A 1/2 inch roller chain lies on its side, pins upright, and runs 972 mm between the centres of two sprockets through holes in steel beams. Halfway along, something must carry both runs so that they do not sag onto the edges of those holes. Both runs cross the shelf 5° off square. Their centres are 69 mm apart there, the plates 12 mm wide, and the chain's underside is 10.5 mm above a steel shelf that measures 50 mm along the chain and 110 mm across it. The chain weighs 0.7 kg/m, moves at 0.3 m/s for some 3 s at a time and is oiled. One is needed per car, 12 a year.

The force is only the weight of a metre or so of chain, but the chain's steel pin ends slide on the part, so it should be slippery, quiet and indifferent to oil. HDPE flat bar is all that and needs only a saw cut, two holes and two chamfers.

It is 10 mm thick, which leaves 0.5 mm under a straight chain: the skid carries a run only once it sags. A run that hangs 10 mm between skid and sprocket brings each pin end up to the skid about 1 mm too low, and a square edge would catch it. So both long top edges have a 3 mm chamfer, one for each direction of travel. The flat between them is 24 mm wide, which still seats the screws' 22 mm washers. Across the chain it is 110 mm long. As the runs cross it askew, the outer plate edges lie up to 42 mm from the middle, so 13 mm is spare at each end for a run that wanders.

The two M6 screws sit between the runs, 26 mm apart. Their 22 mm washers spread the clamping force on the soft plastic and end 24 mm from the middle, more than 4 mm short of the nearest plates.

CAD program (build123d, mm):

```python
"""Chain skid."""

from functools import cache
from build123d import *

SKID_W, SKID_L, SKID_T, SKID_SCREWS = 30, 110, 10, 13  # it carries the middle of both runs
SKID_LEAD = 3  # chamfers that lift a sagging run's pin ends onto the skid
RIGHT = (1, 0, 0)
BACK = (0, 1, 0)
UP = (0, 0, 1)
BASE = (Align.CENTER, Align.CENTER, Align.MIN)
CLEAR = {4: 4.5, 5: 5.5, 6: 6.6, 8: 9, 10: 11, 12: 13.5, 16: 17.5}


def at(x, y, z, up=UP, along=None):
    """A place whose z points `up` and whose x points `along`."""
    return Plane((x, y, z), x_dir=along or (BACK if abs(up[0]) == 1 else RIGHT), z_dir=up).location


def drill(d, points, way=UP, depth=None):
    """Holes from the points along `way`; without a depth, through everything on that line."""
    with Locations(*[at(*p, way) for p in points]):
        Cylinder(d / 2, depth or 4000, align=BASE if depth else Align.CENTER, mode=Mode.SUBTRACT)


@cache
def make_chain_skid():
    with BuildPart() as skid:
        Box(SKID_W, SKID_L, SKID_T, align=BASE)
        chamfer(skid.edges().filter_by(Axis.Y).group_by(Axis.Z)[-1], SKID_LEAD)
        drill(CLEAR[6], [(0, side * SKID_SCREWS, 0) for side in (-1, 1)])
    return skid.part


result = make_chain_skid()
```
